- Hangs a steering servo under a boat's deck and leads its output shaft up through it, watertight.
- Datum: the servo's axis, on the underside of a plate bonded below the deck. Sizes in mm; x runs along the servo.
- Plate and deck: clearance for a 24 mm neck at the axis; M4 screws come down at x = -54 and 21, in sleeves bedded in sealant; 4.1 mm dowel holes in the plate at (-54, -9) and (21, 9).
- Servo: case 66 × 30, ears 83 long, tops of the ears 36.2 down, M4 screws on 75 × 17.8 from below, centred on x = -16.5.
- Shaft: 15.95, with an O-ring of its own 2.2 down. Its flange and screws reach up to 9.2 down. A bush, 18 seat, 12 long with a 24 × 1 flange, guides it.
- The steering arm turns 20.9 up. Its link pulls on it 92 from the axis.
- Stall torque 30 N m. Spray above. 120 a year.

Torque and water take separate paths. The housing is milled from 6061-T6, so that the neck, the lands and the servo's seats are cut true to each other, and then anodised.

- **Bridge:** a 6 mm top on two 8 mm legs. The gap of 67 takes the 66 case, and the top clears the shaft's screws by 2.
- **Lands:** they bear on the plate metal to metal, so the unit can't settle on rubber.
- **Gasket:** between the lands a recess 35 long and 1.2 deep squeezes a 1.5 gasket by 20 % round the neck.
- **Dowels:** two 3.99 holes hold 4 mm pins, 77 apart. At stall the torque puts 30 ÷ 0.077 = 390 N on each, and half the link's pull of 30 ÷ 0.092 = 326 N adds up to 163 N: at most about 550 N a pin. The pins take it all, so the screws only clamp.
- **Neck:** 24 across, ending 19.7 up. With the bush's 1 mm flange that leaves 0.2 under the arm.
- **Bore:** 16.1 for the O-ring, with a 0.8 chamfer below so that the ring enters uncut.

The part in build123d (millimetres):

```python
"""Servo housing. The gasket's recess has its floor at z = 0; the lands at both sides of it bear on the backing plate."""

from build123d import *

DECK_WALL = 2.7
STERN_DECK_Z = 274
SIDES = (-1, 1)  # the servo's two ends, or its two flanks
FRAME_TOP = 268
STEM_BUSH = (22, 25, 15, 32, 1.5)  # bore, seat, length, flange, flange's thickness
LEVER_THICK = 8
TILLER_Z = FRAME_TOP + STEM_BUSH[4]
BALL_WIDE = 9
M6_WASHER = 1.6
LINK_Z = [TILLER_Z + LEVER_THICK + M6_WASHER + BALL_WIDE / 2]
ARM_Z = LINK_Z[0] + BALL_WIDE / 2 + M6_WASHER  # underside of the steering arm
LINK_Z.append(ARM_Z + LEVER_THICK + M6_WASHER + BALL_WIDE / 2)
SERVO_CASE = (66, 30)
SERVO_AXIS = 16.5
SERVO_EARS = 83
SERVO_HOLES = (75, 17.8)
SERVO_MID = SERVO_AXIS - SERVO_CASE[0] / 2
SERVO_BACKING = (112, 32, 2.5)
HOUSING_GAP = 1.2
HOUSING_Z, HOUSING_PLATE, HOUSING_DROP, HOUSING_LEG, BOSS_D = STERN_DECK_Z - DECK_WALL - SERVO_BACKING[2] - HOUSING_GAP, 6, 35, 8, 24
HOUSING_SCREWS = [SERVO_MID + s * SERVO_HOLES[0] / 2 for s in SIDES]
GASKET_RECESS = 35
HOUSING_PIN_HOLE = (3.99, 7.7)
HOUSING_PINS = [(x, s * 9) for x, s in zip(HOUSING_SCREWS, SIDES)]
STUB_BUSH = (16, 18, 12, 24, 1)
BOSS_HIGH = ARM_Z - 0.2 - STUB_BUSH[4] - HOUSING_Z
STUB_BORE = 16.1
UP, DOWN = (Align.CENTER, Align.CENTER, Align.MIN), (Align.CENTER, Align.CENTER, Align.MAX)
SERVO_SCREWS = [(SERVO_MID + a * SERVO_HOLES[0] / 2, b * SERVO_HOLES[1] / 2) for a in SIDES for b in SIDES]
LEG_TAP, HOUSING_TAP, HOUSING_CORNER, STUB_SEAT, RING_LEAD_IN = 12, 12, 3, STUB_BUSH[2] - 0.5, 0.8

with BuildPart() as housing:
    with BuildSketch(Plane.XY.offset(-HOUSING_DROP)):
        with Locations((SERVO_MID, 0)):
            RectangleRounded(SERVO_EARS, SERVO_CASE[1], HOUSING_CORNER)
    extrude(amount=HOUSING_DROP + HOUSING_GAP)
    with Locations((SERVO_MID, 0, -HOUSING_PLATE)):
        Box(SERVO_EARS - 2 * HOUSING_LEG, SERVO_CASE[1], HOUSING_DROP, align=DOWN, mode=Mode.SUBTRACT)
    Box(GASKET_RECESS, SERVO_CASE[1], HOUSING_GAP, align=UP, mode=Mode.SUBTRACT)
    Cylinder(BOSS_D / 2, BOSS_HIGH, align=UP)
    with Locations((0, 0, BOSS_HIGH)):
        CounterBoreHole(STUB_BORE / 2, STUB_BUSH[1] / 2, STUB_SEAT)
    chamfer(housing.edges().filter_by(GeomType.CIRCLE).filter_by(lambda e: abs(e.radius - STUB_BORE / 2) < 0.01).sort_by(Axis.Z)[0], RING_LEAD_IN)
    with Locations([(x, 0, HOUSING_GAP) for x in HOUSING_SCREWS]):
        Cylinder(2, HOUSING_TAP, align=DOWN, mode=Mode.SUBTRACT)  # M4
    with Locations([(x, y, HOUSING_GAP) for x, y in HOUSING_PINS]):
        Hole(HOUSING_PIN_HOLE[0] / 2, HOUSING_PIN_HOLE[1])
    with Locations([(x, y, -HOUSING_DROP) for x, y in SERVO_SCREWS]):
        Cylinder(2, LEG_TAP, align=UP, mode=Mode.SUBTRACT)  # M4

result = housing.part
```
